Job: carry a magnet's flux to the rim of a clutch's armature, and be the shoe that the rim rubs on to stop a mower's blades. Two are used in each clutch, one on either side of a steel return block, so 40,000 a year.

Datum: the magnet's centre, on the plate's underside. The clutch's axis is at x = −93.

- Magnet below: 20 mm along x, 25 mm across.
- Armature rim: outer radius 78.75 mm from the clutch's axis, touching the underside.
- Rivets: 6.4 mm thick at (4.5, −17.5) and (−6, 17.5), heads 10.5 mm across.
- The return block's middle is 20° round the axis, to the −y side of one plate and to the +y side of the other. Its sides are 5.5 to 8.5 mm from its middle line. Leave 1 mm of air, or flux is lost.
- The pulley's rim passes 6.4 mm above the underside.
- Drag up to about 30 N, dry and dusty.

The plate must be magnetic, flat and cheap, so it is stamped from 3.04 mm DC01 sheet, tumbled and zinc plated. That thickness leaves 3.4 mm of air under the pulley.

Its inner edge is at x = −18, 75 mm from the clutch's axis, so it covers the armature's rim by up to 3.75 mm. From there it runs out over the whole magnet to x = 11.

The two rivets are staggered, and the outline follows them. Each has a lobe of 6.5 mm radius round its 6.6 mm hole, which leaves at least 3.1 mm of metal, a little more than the thickness, so the hole doesn't bulge the edge. Between lobes and inner edge the sides are drawn in. This leaves at least 1.2 mm of air to the return block whichever side it stands on, so one die makes the plate for both places. All corners are rounded by 2 mm or more.

The model, in OpenSCAD:

```openscad
// Pole plate.

$fn = 96;

PLATE_T = 3.04; // 11 gauge
PLATE = [[75, -18, 2], [85.5, -18, 2], [104, -29, 6.5], [104, 18, 3], [94.5, 18, 2], [88.5, 27, 6.5], [75, 16, 2]];
PLATE_RIVETS = [[97.5, -17.5], [87, 17.5]];
MAGNET_R = 93;
BRAKE_HOLE = 6.6;
eps = 0.01;

function xy(corner) = [corner[0], corner[1]];
function unit(v) = v / norm(v);

// Points of the arc that rounds a corner, tangent to the sides towards its neighbours.
function corner_arc(before, corner, after) =
    let (
        p = xy(corner),
        radius = corner[2],
        u = unit(xy(before) - p),
        v = unit(xy(after) - p),
        half = acos(u * v) / 2,
        centre = p + unit(u + v) * radius / sin(half),
        start = p + u * radius / tan(half) - centre,
        start_angle = atan2(start[1], start[0]),
        turn = sign(v[0] * u[1] - v[1] * u[0]) * (180 - 2 * half),
        steps = ceil($fn * abs(turn) / 360)
    )
    [for (i = [0 : steps])
        let (a = start_angle + turn * i / steps)
        centre + radius * [cos(a), sin(a)]];

// A plate through corners (x, y, radius), listed counterclockwise.
module outline(corners) {
    n = len(corners);
    linear_extrude(height = PLATE_T)
        polygon([
            for (i = [0 : n - 1])
                each corner_arc(corners[(i + n - 1) % n], corners[i], corners[(i + 1) % n])
        ]);
}

module rivet_holes() {
    for (p = PLATE_RIVETS)
        translate([p[0], p[1], -eps])
            cylinder(d = BRAKE_HOLE, h = PLATE_T + 2 * eps);
}

module plate() {
    translate([-MAGNET_R, 0, 0])
        difference() {
            outline(PLATE);
            rivet_holes();
        }
}

plate();
```
